- One of four identical members of a hand-set arm that holds a small gripper on a moulding robot. Needed: 1,600 a year.
- Each joins the next by a hinge that a fitter slackens, sets and locks with one M4 cap screw, 12 mm long, with a 7 mm head on a 1.2 mm spring washer.
- Successive hinge axes are crossed at 90° and lie 31 mm apart.
- Every hinge must swing 90° either way.
- The locked hinge carries up to 1.0 N m and must not slip. Count on 3 kN of screw preload and friction of 0.15.
- The end members of the arm offer a mating lug of 8 mm radius, its face in the arm's centre plane. It is 6 mm thick with a 4.3 mm hole at the frame end, and 7 mm thick and tapped M4 at the gripper end.
- Low mass matters, since every link hangs on those before it.

A hinge locked by friction wants a wide, flat face. I give each end a lug of 8 mm radius and half the 12 mm bar's thickness, so two lugs close up to the full width. The mean friction radius is 5.6 mm, and the hold is 0.15 × 3000 × 0.0056 = 2.5 N m against 1.0.

The lower lug is tapped M4 and the upper has a 4.3 mm hole, so no nut is needed. Opposite each lug the bar is hollowed to 8.5 mm radius, which leaves the neighbour's lug 0.5 mm to swing past.

Windows of 11 × 7 mm go through both ways and leave four legs 2.5 mm square. Their section modulus is about 96 mm³, so 1.0 N m bends them at 10 MPa. The crossed lugs rule out a sliced extrusion, so the link is milled from 6061-T6 on four sides and anodised.

The model, in CadQuery:

```python
"""Link. Tapped lug below, about x; plain lug above, about y."""

import math
import cadquery as cq

CLEAR = {3: 3.4, 4: 4.3, 5: 5.5, 6: 6.6}  # clearance drills
LINK_W, LINK_PITCH = 12, 31
LUG_R, LUG_BLEND, LAP_R, LAP_HORN = 8, 3.5, 8.5, 7  # the lap clears the neighbour's lug
WINDOW_L, WINDOW_W = 11, 7
HINGE_SCREW = 4


def lug_outline(plane):
    """A round lug at the plane's origin, blended into a bar that runs up the plane's y."""
    half = LINK_W / 2
    blend_x = half + LUG_BLEND  # centre of the blend
    blend_y = math.sqrt((LUG_R + LUG_BLEND) ** 2 - blend_x**2)
    k = LUG_R / (LUG_R + LUG_BLEND)
    return (
        cq.Workplane(plane)
        .moveTo(half, LAP_R)
        .lineTo(half, blend_y)
        .tangentArcPoint((k * blend_x, k * blend_y), relative=False)
        .threePointArc((0, -LUG_R), (-k * blend_x, k * blend_y))
        .tangentArcPoint((-half, blend_y), relative=False)
        .lineTo(-half, LAP_R)
        .close()
    )


def lap(plane):
    """The room in which the neighbour's lug swings."""
    horns = cq.Workplane(plane).rect(3 * LAP_R, 2 * LAP_HORN).extrude(-LINK_W)
    return cq.Workplane(plane).circle(LAP_R).extrude(-LINK_W).union(horns)


lower = cq.Plane(origin=(0, 0, 0), xDir=(0, -1, 0), normal=(-1, 0, 0))
upper = cq.Plane(origin=(0, 0, LINK_PITCH), xDir=(-1, 0, 0), normal=(0, -1, 0))
link = cq.Workplane("XY").box(LINK_W, LINK_W, LINK_PITCH, centered=(True, True, False))
for hinge, hole in ((lower, HINGE_SCREW), (upper, CLEAR[HINGE_SCREW])):
    link = (
        link.union(lug_outline(hinge).extrude(LINK_W / 2))
        .cut(lap(hinge))
        .cut(cq.Workplane(hinge).circle(hole / 2).extrude(LINK_W / 2))
    )
for side in ("YZ", "XZ"):
    window = (
        cq.Workplane(side)
        .center(0, LINK_PITCH / 2)
        .slot2D(WINDOW_L, WINDOW_W, 90)
        .extrude(LINK_W, both=True)
    )
    link = link.cut(window)

result = link
```
